At the end of its opening stroke a small air piston must land softly, up to 180 times a minute, with as much as 19.8 N behind it. Design the cushion.

It lives in a groove in the rod, directly in front of the piston head: 3.5 mm at the root, 1 mm wide, rod diameter 3.94 mm. It goes on over the rod's front end. The cylinder bore is 6 mm. The landing face is a fixed brass ring with a 4.1 mm hole, and the stop must come with the piston head 1 mm from that face.

The front air port, a 1.2 mm drilling, enters the bore beside the cushion at the stop, and its air has to get past. Expect grease, and −10 to 60 °C. Yearly need: 5,000.

A flat ring in urethane rubber does this: tough enough for repeated landings, and elastic enough to stretch 13% over the 3.94 mm rod and snap into its groove.

Its bore is 3.5 mm, to sit on the groove's root, and its thickness is 1 mm, which sets the stop. The outside is 5.2 mm. That leaves 0.4 mm all round in the cylinder, so the port's air can push on π/4 × (6² − 5.2²) = 7 mm² of the piston head before the cushion lifts. Starting at low pressure needs a test.

It bears on the brass between 4.1 and 5.2 mm diameter, about 8 mm², so the full thrust gives 2.5 MPa. It will squash slightly, which lets the stroke run a little long.

The ring's wall is only 0.85 mm, so I compression mould it, parted at one flat face.

CAD program (build123d, mm):

```python
"""Bumper."""

from build123d import *

BUMPER_D, BUMPER_BORE, BUMPER_T = 5.2, 3.5, 1  # urethane, 90 Shore A
ABOVE = (Align.CENTER, Align.CENTER, Align.MIN)

with BuildPart() as bumper:
    Cylinder(BUMPER_D / 2, BUMPER_T, align=ABOVE)
    Hole(BUMPER_BORE / 2)

result = bumper.part
```
